Each arm of a survey drone ends in a pod with a signal lamp, so that the crew can tell which way the aircraft points. This part closes the lamp's window and also carries the small lamp board behind it.

- Window: 13 × 32 mm, upright, 2 mm corners, in a 2 mm plastic wall. The lens is bonded in it all round with an elastic sealant.
- Board: 11.5 × 30.5 × 1.6 mm, its front 7.4 mm behind the pod's outer face at the window's middle. That face leans back by 1.4°, so the distance is 7.8 mm at the window's lower end and 7.0 mm at its upper end.
- Two diodes on the long centre line, 4.3 mm either side of the middle.
- Two 2.4 mm holes in the board on the same line, 12.2 mm either side, for 2.2 mm tapping screws 6.5 mm long.
- Light should also be seen from well off the axis.
- Rain, sun, frost and knocks in the truck.

Needed: 80,000 a year.

Polycarbonate, because the window takes knocks in frost, where acrylic would crack sooner. It is injection moulded, in a light-diffusing grade that is UV-stabilised, since plain polycarbonate yellows in the sun.

The plate is 12.9 × 31.9 mm, which leaves 0.05 mm a side in the window, and 3 mm thick. Its outer edge is rounded by 0.8 mm. The sealant round it holds the plate in the window and keeps the rain out.

Two posts reach back 5 mm to the board, so no separate holder is needed. They are 5.7 mm thick at the plate and 5.5 mm at the board, with 1.9 mm pilot holes. The screws reach 4.9 mm beyond the board and the holes are 5.6 mm deep. That leaves 2.4 mm of plastic under the face, so no screw opens a way for water.

Polycarbonate wants a pilot hole of about 0.85 times the screw's diameter and a post of 2.5 times, which makes 1.9 mm and 5.5 mm. A 1.7 mm hole in a 4.6 mm post would have only 0.77 and 2.1 times, and the post might crack round its screw.

Over each diode a flat-topped cone, 8 mm wide, stands 0.8 mm proud of the plate. As the pod's face leans, that is 1.3 mm proud of the pod at the lower cone and 1.5 mm at the upper.

The light-diffusing grade makes the whole plate and its cones glow, so the lamp is also seen from well off the axis. Clear plastic would miss that: light that leaves a diode at 26° to the axis would come out of a cone's flank at about 4°, and the flat face round the cones would pass light only up to about 40° across the lens. The price is a lamp that looks dimmer from straight ahead, as its light is spread wider.

The posts point the way the mould opens, so the tool needs no slides.

CAD program (CadQuery, mm):

```python
"""Lamp lens, of light-diffusing polycarbonate. Z points outward from the lamp board's face."""

import cadquery as cq

SIDES = (-1, 1)  # lower, upper: Y runs up the lens
DRAFT = 1
PILOT = 1.9  # for 2.2 mm tapping screws in polycarbonate
POD_END = 31.5
LAMP = (13, 32)
LAMP_X = 23.5
LAMP_SCREW = 12.2
LAMP_LED = 4.3

face = POD_END - LAMP_X
screws = [(0, s * LAMP_SCREW) for s in SIDES]

outline = cq.Sketch().rect(LAMP[0] - 0.1, LAMP[1] - 0.1).vertices().fillet(2)
lens = (
    cq.Workplane("XY", origin=(0, 0, face - 3))
    .placeSketch(outline)
    .extrude(3, taper=DRAFT)
    .faces(">Z")
    .edges()
    .fillet(0.8)
)

posts = (
    cq.Workplane("XY", origin=(0, 0, face - 3))
    .pushPoints(screws)
    .circle(5.7 / 2)  # 5.5 at the board
    .extrude(-(face - 3), taper=DRAFT)
)
domes = (
    cq.Workplane("XY", origin=(0, 0, face))
    .pushPoints([(0, s * LAMP_LED) for s in SIDES])
    .circle(8 / 2)
    .extrude(0.8, taper=55)
)
pilots = cq.Workplane("XY").pushPoints(screws).circle(PILOT / 2).extrude(5.6)

result = lens.union(posts).union(domes).cut(pilots)
```
